- Closes the lower end of a valve motor's housing on a prosthetic knee damper, and carries its cable socket.
- Datum: the housing's foot face, on the motor's axis; x back, z up.
- Housing: 16 mm bore, open for 4.8 mm; two M3 holes at y = ±13.
- Cable socket: M16 × 1 body, 5 mm long, with an 18 mm flange, facing down.
- Inside: a plug 4 × 9 × 9 mm and 40 mm of slack wire.
- In front, a fixed column comes as near as x = -9.9 at the foot face and x = -6.9 at z = -19.
- The wires must not be twisted in assembly.
- Rain and splashes; only the cable's weight loads it.
- 30 a year.

A screwed cap would twist the wires, so this one pushes straight in. A 15.94 mm spigot, 4.3 mm long, centres it, and an O-ring groove on the spigot keeps water out. Two M3 screws through a 3 mm flange hold it.

The socket and its plug need a cup 20 mm across. On the motor's axis that cup would hit the column in front, so I set it 4.5 mm back. Its front then lies at x = -5.5. An 11 mm wire way through the spigot still opens into it.

The cup reaches 19 mm down. Its lower end is threaded M16 × 1 for the socket, with a 2 mm wall, and the 15 mm room above takes plug and slack wire. The socket's wires turn with it, so it is screwed in before the plug inside joins them to the motor's. 6061 is strong enough for a part that carries only a cable, and it anodises well. Spigot, groove and wire way are turned; flange and offset cup are milled afterwards.

The model, in build123d:

```python
"""Terminal cap."""

import math
from build123d import *

SIDES = (1, -1)
LEAD_IN = 0.5
CLEAR = {1.6: 1.8, 3: 3.4, 5: 5.5, 6: 6.6}  # holes that screws pass through
COLLAR_BORE = 16
VALVE_FLANGE_T = 2.5
HOUSING_SPIGOT = 4.3
TERMINAL_CUP = 20
TERMINAL_L = 19
TERMINAL_X = 4.5
TERMINAL_BORE = 11
TERMINAL_THREAD = (16, 5)
TERMINAL_D = 20.5
TERMINAL_FLANGE_T = 3
TERMINAL_SCREW_Y = 13
TERMINAL_EAR = 7


def blend(*corners):
    """An outline through corners (x, y, radius)."""
    area = sum(a[0] * b[1] - b[0] * a[1] for a, b in zip(corners, corners[1:] + corners[:1]))
    corners = corners if area > 0 else corners[::-1]
    edges, ends = [], []
    for before, (x, y, r), after in zip(corners[-1:] + corners[:-1], corners, corners[1:] + corners[:1]):
        here = Vector(x, y)
        u, v = (Vector(*before[:2]) - here).normalized(), (Vector(*after[:2]) - here).normalized()
        half = math.acos(max(-1, min(1, u.dot(v)))) / 2
        ends.append((here + u * (r / math.tan(half)), here + (u + v).normalized() * (r / math.sin(half) - r) if r else None, here + v * (r / math.tan(half))))
    for (a, top, b), (c, _, _) in zip(ends, ends[1:] + ends[:1]):
        edges += [Edge.make_three_point_arc(a, top, b)] if top else []
        edges += [Edge.make_line(b, c)] if (c - b).length > 1e-6 else []
    return Face(Wire(edges))


def half_section(outside, inside=()):
    """Half of a round piece's section, from lists of (diameter, z) that both run upward."""
    inside = inside or ((0, outside[0][1]), (0, outside[-1][1]))
    return Plane.XZ * blend(*((d / 2, z, 0) for d, z in (*outside, *inside[::-1])))


def ring(bore, outside, z0, z1):
    return Solid.revolve(half_section(((outside, z0), (outside, z1)), ((bore, z0), (bore, z1))), 360, Axis.Z)


def peg(at, along, d, length):
    return Solid.make_cylinder(d / 2, length, Plane(at, z_dir=along))


DOWN = (0, 0, -1)


def round_piece(outside, inside=(), grooves=(), inner_grooves=()):
    """A turned piece; grooves are (root diameter, from, to)."""
    with BuildPart() as part:
        revolve(half_section(outside, inside))
        for d, z0, z1 in grooves:
            add(ring(d, 100, z0, z1), mode=Mode.SUBTRACT)
        for d, z0, z1 in inner_grooves:
            add(ring(0, d, z0, z1), mode=Mode.SUBTRACT)
    return part.part


GLAND_END = -VALVE_FLANGE_T - HOUSING_SPIGOT
SPIGOT_D = COLLAR_BORE - 0.03
FLANGE_BLANK = 34
SPIGOT_SEALS = [(13.6, z, z + 2) for z in (2.3, GLAND_END + 1.2)]
TERMINAL_SCREWS = [(0, side * TERMINAL_SCREW_Y) for side in SIDES]
TERMINAL = ((FLANGE_BLANK, -TERMINAL_L), (FLANGE_BLANK, 0), (SPIGOT_D - 0.03, 0), (SPIGOT_D - 0.03, HOUSING_SPIGOT - LEAD_IN), (SPIGOT_D - 1, HOUSING_SPIGOT))
TERMINAL_SEAL, TERMINAL_ROOF, TERMINAL_TAP_Z = (SPIGOT_SEALS[0][0], 1.1, 3.1), -1.5, TERMINAL_THREAD[1] + 1.5 - TERMINAL_L
TERMINAL_ROOM = ((TERMINAL_THREAD[0], -TERMINAL_L), (TERMINAL_THREAD[0], TERMINAL_TAP_Z), (TERMINAL_THREAD[0] - 1, TERMINAL_TAP_Z), (TERMINAL_THREAD[0] - 1, TERMINAL_ROOF))


def terminal_flange():
    r, tip = TERMINAL_D / 2, TERMINAL_SCREW_Y + TERMINAL_EAR / 2
    half = ((-COLLAR_BORE / 2 - LEAD_IN, r / 2, 8), (-TERMINAL_EAR / 2, tip, 3), (TERMINAL_EAR / 2, tip, 3), (TERMINAL_X + r, r / 2, 8))
    return blend(*half, *((x, -y, corner) for x, y, corner in half[::-1]))


with BuildPart() as part:
    add(round_piece(TERMINAL, grooves=[TERMINAL_SEAL]))
    extrude(terminal_flange(), TERMINAL_L, both=True, mode=Mode.INTERSECT)
    with Locations((TERMINAL_X, 0)):
        add([ring(TERMINAL_CUP, 50, -TERMINAL_L, -TERMINAL_FLANGE_T), Solid.revolve(half_section(TERMINAL_ROOM), 360, Axis.Z)], mode=Mode.SUBTRACT)
    add(peg((0, 0, HOUSING_SPIGOT), DOWN, TERMINAL_BORE, HOUSING_SPIGOT - TERMINAL_ROOF + 0.2), mode=Mode.SUBTRACT)
    with Locations(*TERMINAL_SCREWS):
        Hole(CLEAR[3] / 2, 10)

result = part.part
```
